Under a hoist's handle the hook must turn freely with the load on. This part joins the handle's end plug to the swivel inside it. Measure down from the plug's shoulder.

The plug has an M36 x 1.5 male thread down to 14 mm and a 33.5 mm skirt to 23.5. At 19 mm a groove, 31 across and 5.2 wide, is there for locking. A 51101 thrust bearing, 26 across and 9 high, carries the hook's 11.95 mm stem. Its lower face must lie at 40 mm, so that the castle nut above it lines up with its pin. That 3 mm pin, also at 19 mm, is driven out crosswise when the hook is changed. The hook's fork begins at 46.5.

Pull: 2.0 kN, at worst 9.5 kN. Hands touch the outside, and it knocks against workpieces. 600 a year.

All the load hangs on an inner floor and a thread, both round, so the sleeve is turned and bored from 42CrMo4. It is 50 mm across and 46 long, which leaves 0.5 mm to the fork.

From the bottom, a 12 mm hole passes the stem, and a 6 mm floor carries the bearing at 40 mm. In shear round the bearing it sees 9,500 / (π x 26 x 6) = 19 MPa. A 26 mm bore centres the bearing. Above it the bore opens to 36 mm, first as a relief for the plug's skirt, then as 15 mm of M36 x 1.5 thread.

Two M5 holes face each other at 19 mm. Their set screws reach into the plug's groove, so the thread is locked wherever it stops. With the plug unscrewed, a punch goes through the same holes to the nut's pin.

The lower edge is rounded by 8 mm, so it glances off workpieces. Two shallow grooves ring the outside.

CAD program (CadQuery, mm):

```python
"""Coupling sleeve. Its axis is z, which points up, and the plug's shoulder lies at z = -144."""

import cadquery as cq

LEAD_IN = 0.5

B51101 = (12, 26, 9)
SLEEVE_D, SLEEVE_Z, SLEEVE_FLOOR, SLEEVE_THREAD = 50, (-190, -144), -184, (36, 1.5, -158)
SLEEVE_CORNER = 8
PLUG_END = -167.5
RELIEF_Z = PLUG_END - 0.5
SLEEVE_GROOVES = [(47.5, -164, -162), (47.5, -178, -176)]  # diameter, from z, to z
SCREW_D, SCREW_Z = 5, -163

bottom, top = SLEEVE_Z
outer_r = SLEEVE_D / 2
rod_r, bearing_r, thread_r = 12 / 2, B51101[1] / 2, SLEEVE_THREAD[0] / 2

# The turned half section: up the outside, then down the stepped bore
result = (
    cq.Workplane("XZ")
    .moveTo(rod_r + LEAD_IN, bottom)
    .lineTo(outer_r - SLEEVE_CORNER, bottom)
    .tangentArcPoint((outer_r, bottom + SLEEVE_CORNER), relative=False)
    .lineTo(outer_r, top - 1)
    .lineTo(outer_r - 1, top)
    .lineTo(thread_r + LEAD_IN, top)
    .lineTo(thread_r, top - LEAD_IN)
    .lineTo(thread_r, RELIEF_Z)
    .lineTo(bearing_r + LEAD_IN, RELIEF_Z)
    .lineTo(bearing_r, RELIEF_Z - LEAD_IN)
    .lineTo(bearing_r, SLEEVE_FLOOR)
    .lineTo(rod_r + LEAD_IN, SLEEVE_FLOOR)
    .lineTo(rod_r, SLEEVE_FLOOR - LEAD_IN)
    .lineTo(rod_r, bottom + LEAD_IN)
    .close()
    .revolve(360, (0, 0), (0, 1))
)

for d, z0, z1 in SLEEVE_GROOVES:
    groove = cq.Workplane("XY", origin=(0, 0, z0)).circle(SLEEVE_D).circle(d / 2).extrude(z1 - z0)
    result = result.cut(groove)

# Tapped holes through both walls
screws = cq.Workplane("YZ", origin=(0, 0, SCREW_Z)).circle(SCREW_D / 2).extrude(outer_r, both=True)
result = result.cut(screws)
```
